This guard covers a spinning centrifuge rotor, which users want to see. Datum: hinge axis, lid shut, mm.
- Must stop a 3 g tube at 35 m/s (1.8 J). Wiped with 70% ethanol.
- Hinge: two 3 mm pins from outside, with 3.2 square necks, 2.4 long, that must turn with the lid. A fixed block fills x ±22, radius 5.
- Open stop at 82°: a flat on the case, 7 below the axis, 2 to 6 behind it.
- Two springs push up 7 above the axis, 4.5 forward, between x 10 and 20 on each side.
- Case rim: 159 across, centre 86 forward, top 0.5 up. Stops for the pressed lid: x ±71, 128 forward, 5.75 down.
- Latch, 158.6 forward: slot 12 × 7; two hooks 1.6 high close to 3.7 apart, undersides 6.6 down; a plunger waits 9.1 down.
- Rotor: radius 66, centre 82.5 forward, 15 up. Lid height: 65 up at most.
- 10,000 a year.

Clear and tough together mean polycarbonate, moulded in a polished tool with an even 2.2 mm wall to keep stress, and so crazing from ethanol, low.

The lid is a dome of 100 mm radius that rises 52 mm and drops over the rim. An oval pad, 137 mm from the hinge, shows where to press.

The latch tongue is 5 × 3 mm. Notches leave a 2.7 mm neck, so hooks 3.7 mm apart close round it and catch the 5 mm head by about 0.65 mm on each side. A wider root and two ribs brace it. A short slide forms the notches.

At the back, two hollow ears start at x 22.6, 0.6 mm clear of the fixed block. Their outer walls have 3.3 mm square holes that turn the pins, and their inner walls round ones. Each ear ends in a heel that lands flat on the case at 82°. An eave between them, 7 mm above the axis, takes the springs.

The part in CadQuery (millimetres):

```python
"""Lid."""

import math
import cadquery as cq

RIM_TOP = 76.5
SPINE_TOP = 69
HINGE_Y = 82.5
HINGE_Z = 76
OPEN = 82
LID_R, LID_WALL, LID_RIM, LID_TOP, LID_Y = 84.5, 2.2, -3, 52, -85.5
DOME_R, DOME_CORNER = 100, 25
PAD_Y, PAD_X_R, PAD_Y_R, PAD_H = -137, 18, 9, 2.5
EAR_X = (22.4, 31)
EAR_R = 4.8
EAVE = 7
PIN_D = 3
PIN_NECK = (3.2, 2.4)
LATCH_Y, LATCH_Z = -76.1, 35.5
LATCH_TRAVEL = 5
JAW_TOP = RIM_TOP - 0.5 - LATCH_Z
HOOK_H = 1.6
TONGUE_HALF = 2.5
TONGUE_T = 3
TONGUE_NECK = 1.35
TONGUE_HEAD = 2.2
TONGUE_ROOT = (4.5, 5)


def tan(degrees):
    return math.tan(math.radians(degrees))


def polar(r, degrees):
    return r * math.cos(math.radians(degrees)), r * math.sin(math.radians(degrees))


def turn(point, degrees):
    return polar(math.hypot(*point), math.degrees(math.atan2(point[1], point[0])) + degrees)


def slab(x0, x1, y0, y1, z0, z1, draft=0):
    """A block that has these sizes at z0 and narrows toward z1."""
    x, y, width, depth, height = (x0 + x1) / 2, (y0 + y1) / 2, abs(x1 - x0), abs(y1 - y0), z1 - z0
    if draft < 0:  # drawn from its wide end, downward
        spread = 2 * height * tan(-draft)
        plane = cq.Plane(origin=(x, y, z1), xDir=(1, 0, 0), normal=(0, 0, -1))
        return cq.Workplane(plane).rect(width + spread, depth + spread).extrude(height, taper=-draft)
    return cq.Workplane("XY", origin=(x, y, z0)).rect(width, depth).extrude(height, taper=draft)


def prism(points, x0, x1):
    """A profile of (y, z), extruded from x0 to x1."""
    return cq.Workplane("YZ", origin=(x0, 0, 0)).polyline(points).close().extrude(x1 - x0)


def dome(inset):
    """The lid's dome as a solid, less inset."""
    wall_r, dome_r, corner_r = LID_R - inset, DOME_R - inset, DOME_CORNER - inset
    dome_z = LID_TOP - DOME_R
    # the corner's centre lies corner_r inside both the wall, with its draft of 2 degrees, and the dome
    wall_x, wall_z = polar(1, 2)
    reach = wall_r * wall_x - corner_r - (dome_z - LID_RIM) * wall_z
    angle = 2 + math.degrees(math.acos(reach / (dome_r - corner_r)))
    corner_x, corner_z = polar(dome_r - corner_r, angle)

    def on_corner(degrees):
        x, z = polar(corner_r, degrees)
        return corner_x + x, dome_z + corner_z + z

    def on_dome(degrees):
        x, z = polar(dome_r, degrees)
        return x, dome_z + z

    return (
        cq.Workplane("XZ")
        .moveTo(0, LID_RIM)
        .lineTo(wall_r, LID_RIM)
        .lineTo(*on_corner(2))
        .threePointArc(on_corner((2 + angle) / 2), on_dome(angle))
        .threePointArc(on_dome((angle + 90) / 2), (0, dome_z + dome_r))
        .close()
        .revolve(360, (0, 0, 0), (0, 1, 0))
        .translate((0, LID_Y, 0))
    )


def lid_form(inset):
    """The dome with its oval press pad."""
    return (
        cq.Workplane("XY", origin=(0, PAD_Y, 15))
        .ellipse(PAD_X_R + 1.5 - inset, PAD_Y_R + 1.5 - inset)
        .workplane(offset=LID_TOP - 15)
        .ellipse(PAD_X_R - 1 - inset, PAD_Y_R - 1 - inset)
        .loft()
        .intersect(dome(inset - PAD_H))
        .union(dome(inset))
    )


HEEL = [turn((y, SPINE_TOP - HINGE_Z), OPEN) for y in (6, 2)]  # lands flat on the housing when the lid is open
EAR_RIDGE = (-19, 15)


def make_ear():
    profile = [EAR_RIDGE, (EAR_RIDGE[0], LID_RIM), (0, LID_RIM), polar(EAR_R - 0.1, -40), HEEL[1], HEEL[0]]
    return (
        prism(profile, 0, 40)
        .union(cq.Workplane("YZ").circle(EAR_R).extrude(40))
        .intersect(slab(*EAR_X, -30, 20, -EAR_R, 20, 0.5))
    )


def ear_hollow():
    profile = [
        (EAR_RIDGE[0], EAR_RIDGE[1] - LID_WALL),
        (HEEL[0][0] + 1, HEEL[0][1] - LID_WALL - 0.4),
        (HEEL[0][0] + 1, -6),
        (EAR_RIDGE[0], -6),
    ]
    return prism(profile, 0, 40).intersect(
        slab(EAR_X[0] + LID_WALL, EAR_X[1] - LID_WALL, -30, 20, -6, 20, 0.5)
    )


def lid_notch():
    return slab(-EAR_X[0] - 0.25, EAR_X[0] + 0.25, -20, 10, -6, EAVE, 0.5)


def pin_hole(side):
    """Round in the ear's inner wall, square in its outer wall."""
    half = PIN_NECK[0] / 2 + 0.05
    return (
        cq.Workplane("XY", origin=(0, 0, EAR_X[0]))
        .circle((PIN_D + 0.2) / 2)
        .extrude(EAR_X[1] - EAR_X[0])
        .union(slab(-half, half, -half, half, EAR_X[1] - LID_WALL - 1, EAR_X[1]))
        .rotate((0, 0, 0), (0, 1, 0), 90 * side)
    )


TONGUE_Y, NOTCH_Z, NOTCH_H = LATCH_Y - HINGE_Y, LATCH_Z + JAW_TOP - HOOK_H - LATCH_TRAVEL - HINGE_Z, HOOK_H + 0.8


def tongue_notch(side):
    """For a jaw's hook."""
    return slab(
        side * TONGUE_NECK, side * TONGUE_ROOT[0],
        TONGUE_Y - TONGUE_T, TONGUE_Y + TONGUE_T,
        NOTCH_Z, NOTCH_Z + NOTCH_H,
    )


def make_tongue():
    front, back, (root_half, root_z) = TONGUE_Y - TONGUE_T / 2, TONGUE_Y + TONGUE_T / 2, TONGUE_ROOT
    rib_side = prism([(back, root_z + 0.5), (back + 20, 40), (back, 40)], -10, 10)
    tongue = (
        slab(-TONGUE_HALF, TONGUE_HALF, front, back, NOTCH_Z - TONGUE_HEAD, 30, -0.5)
        .faces("<Z")
        .edges()
        .chamfer(0.8)
        .cut(tongue_notch(-1))
        .cut(tongue_notch(1))
        .union(slab(-root_half, root_half, front - 0.2, back + 0.2, root_z, 30, -0.5))
    )
    for side in (-1, 1):
        rib = slab(side * root_half, side * (root_half - 1), back, back + 25, root_z, 40, -0.5)
        tongue = tongue.union(rib.intersect(rib_side))
    below = cq.Workplane("XY", origin=(0, LID_Y, -20)).circle(LID_R - 2).extrude(20)
    return tongue.intersect(lid_form(LID_WALL / 2).union(below))


def make_lid():
    ear, hollow = make_ear(), ear_hollow()
    # the springs bear under this eave
    eave = (
        cq.Workplane("XY", origin=(0, LID_Y, EAVE))
        .circle(LID_R + 2)
        .extrude(2)
        .intersect(slab(1 - EAR_X[1], EAR_X[1] - 1, -18, 18, EAVE, EAVE + 2))
    )
    return (
        ear.union(ear.mirror("YZ"))
        .union(eave)
        .union(lid_form(0))
        .cut(lid_form(LID_WALL))
        .cut(lid_notch())
        .cut(hollow)
        .cut(hollow.mirror("YZ"))
        .union(make_tongue())
        .cut(pin_hole(-1))
        .cut(pin_hole(1))
    )


result = make_lid()
```
